Two cupboard doors in a wardrobe are held shut by magnetic catches, and each catch needs a seat inside the case: 600 a year.

The seat goes in a corner. A 12 mm partition runs back from an upright 36 wide, which stands 12 proud of it on each side. Measure from the partition's face and the upright's rear face. The catch screws on sideways, facing away from the partition, and the middle of its magnet is 6.5 above its seat. The strike on the door is centred 25.5 from the partition.

The catch's foot is 46 high and reaches from 1 to 19 behind the upright. Two 3 × 16 screws, 35 apart, go in 10.2 behind it. Clothes and hats are close by, so stay within 50 of the upright. Opening the door pulls forward with about 20 N; a slam pushes back.

The strike's line less the catch's 6.5 puts the seat 19 from the partition. That is the thickness of a planed cedar board, so the block is an offcut of one, 30 deep and 80 high, with no machining beyond two holes.

The 30 depth holds the catch's whole foot with 11 to spare, and the height leaves 17 above and below it. Pilots 2 across and 16 deep leave 3 of wood before the partition.

It is glued on two faces. The door's 20 N pull presses it against the upright, so the joint there is in compression. A slam pushes it back along the partition, where 30 × 80 of glue takes the shear.

The holes are symmetrical about mid-height, so one block serves both doors.

CAD program (CadQuery, mm):

```python
"""Catch block. Glued into the corner between the upright and the partition.

The catch's seat lies on x = 0 and the partition's face on x = -19; y runs back from the upright's rear face, and z = 0 is mid-height.
"""

import cadquery as cq

BOARD = 19
SMALL_SCREW_PILOT = 2
PILOT_L = 16
PROUD = 9
DOOR_T = 21
DOOR_BACK = DOOR_T - PROUD
CATCH_SCREWS = (-17.5, 17.5)
CATCH_SLOT_Y = 16
STRIKE_T = 1.2
CATCH_BLOCK_W = 30
CATCH_BLOCK_L = 80

result = (
    cq.Workplane("YZ")
    .moveTo(CATCH_BLOCK_W / 2, 0)
    .rect(CATCH_BLOCK_W, CATCH_BLOCK_L)
    .extrude(-BOARD)
    .pushPoints([(DOOR_BACK + STRIKE_T + CATCH_SLOT_Y - BOARD, z) for z in CATCH_SCREWS])
    .hole(SMALL_SCREW_PILOT, PILOT_L)
)
```
